Four legs join the frame of a rail carriage to the pads that its axle bearings are bolted to. Above each leg is the underside of a cross beam, 80 mm wide. The pad's top face is 130.2 mm below it, 80 mm wide and 260 mm long in the direction of travel. The worst wheel load is 14.4 kN downward. Driving and braking add up to 2.1 kN along the travel, at the axle, 220 mm below the beam. The chains that drive the axles run close beside the legs, and their pull can add 5.9 kN to a leg at the same height and in the same direction. The frame is painted once the legs are in. That makes 240 legs a year.

The downward load is easy; the push along the rails bends the leg. So I take a rectangular tube, 100 x 60 x 5 mm, and set its long side along the travel.

At the top, (2.1 + 5.9) kN × 0.22 m = 1,760 N m on about 37,000 mm³ gives 48 MPa. The wheel load adds about 10 MPa. Together that is a quarter of the steel's yield strength of 235 MPa. The 60 mm side leaves 10 mm of pad on each side for the fillet welds. On the beam only 2 mm of that is flat, since its corners have a radius of 8 mm. A 5 mm fillet ends 3 mm into the corner, where the beam has fallen away by just 0.6 mm, so it can still be laid.

The tube is S235, sawn square to 130.2 mm. Since welding closes both ends, a 6 mm hole through one broad wall, 80 mm above the pad, lets the hot air out.

The model, in CadQuery:

```python
"""Leg."""

import cadquery as cq

RAIL_TUBE = (60, 60, 5, 8)
LEG_TUBE = (100, 60, 5, 8)
CROSS_TUBE = (80, 140, 5, 8)
VENT_D, VENT_AT = 6, 80  # lets the air out of a tube that is welded shut
RAIL_Z = 30
STRIP_T = 20
RAIL_TOP = RAIL_Z + RAIL_TUBE[1] + STRIP_T
FRAME_TOP = 550
TREAD_D = 160
AXLE_Z = RAIL_TOP + TREAD_D / 2
UCP212 = dict(h=69.8, length=241, width=70, bolts=184, hole=20, foot=25, hub=68, body=45, bore=60, rim=76, short=25.4, long=39.7, grub=10)
LEG_PAD = (260, 80, 20)
LEG_PAD_Z = AXLE_Z + UCP212["h"]
LEG_L = FRAME_TOP - CROSS_TUBE[1] - LEG_PAD_Z - LEG_PAD[2]


def rounded_bar(w, h, r, length):
    return cq.Workplane("XY").rect(w, h).extrude(length).edges("|Z").fillet(r)


w, h, wall, r = LEG_TUBE
length = LEG_L

tube = rounded_bar(w, h, r, length).cut(
    rounded_bar(w - 2 * wall, h - 2 * wall, r - wall, length)
)

result = (
    tube.faces(">Y")
    .workplane(origin=(0, 0, VENT_AT))
    .hole(VENT_D, wall + 2)
)
```
